The target's falling gear is stopped at each end of its travel by a rubber buffer, 40 mm in diameter and 25 high, with an M8 stud 10 mm long. Each buffer needs a seat that stands out from a flat, upright steel wall. One wall is inside a post, the other on a bracket under the vehicle's lid, and both seats should be the same.

Measured from the wall's face, the buffer's axis is at 24 mm. It presses straight down on the seat with at most 2.2 kN. Inside the post the walls are 128 mm apart, and a moving link swings to within 61 mm of the wall. The buffer must be supported over its whole face and be replaceable. Both walls are weldable and are coated later. It is damp there at times. 120 a year.

A load close to the wall calls for a short welded cantilever, without a gusset if the root can bear it. The buffer pushes with 2,200 N at 24 mm, which is 53 N m. With a root 56 mm wide and 6 thick, the section modulus is 336 mm³ and the stress 157 MPa, under half the yield of S355. So a flat plate is enough.

It reaches 44 mm out, just to the buffer's far edge, and narrows to 44 mm at the tip, where no bending is left. The tip's corners are rounded by 8 mm and still lie outside the rubber. There are 17 mm left to the link at its closest.

The hole is tapped M8, so the buffer screws in and out without a nut in a cramped place. The 10 mm stud fills all 6 mm of thread. The outline is laser cut, then tapped before welding.

The model, in build123d:

```python
"""Buffer shelf. One is welded in the post, and one on the bracket under the lid.

The origin lies on the buffer's axis, at the shelf's underside: the wall's face is at y = -24, and the buffer sits on z = 6.
"""

from build123d import *

POST = 140
POST_T = 6
POST_Y = -150
BUFFER_D = 40
STOP_T = 6
REST_Y = -190


def outline(points):
    """A polygon; a corner given as (x, y, radius) is rounded."""
    with BuildSketch() as shape:
        Polygon(*[p[:2] for p in points], align=None)
        for p in points:
            if len(p) == 3:
                fillet(shape.vertices().sort_by_distance((p[0], p[1], 0))[0], p[2])
    return shape.sketch


SHELF_REACH = REST_Y - (POST_Y - POST / 2 + POST_T)

with BuildPart() as shelf:
    with BuildSketch():
        add(outline([(-28, -SHELF_REACH), (28, -SHELF_REACH), (22, BUFFER_D / 2, 8), (-22, BUFFER_D / 2, 8)]))
        Circle(4, mode=Mode.SUBTRACT)  # tapped M8
    extrude(amount=STOP_T)

result = shelf.part
```
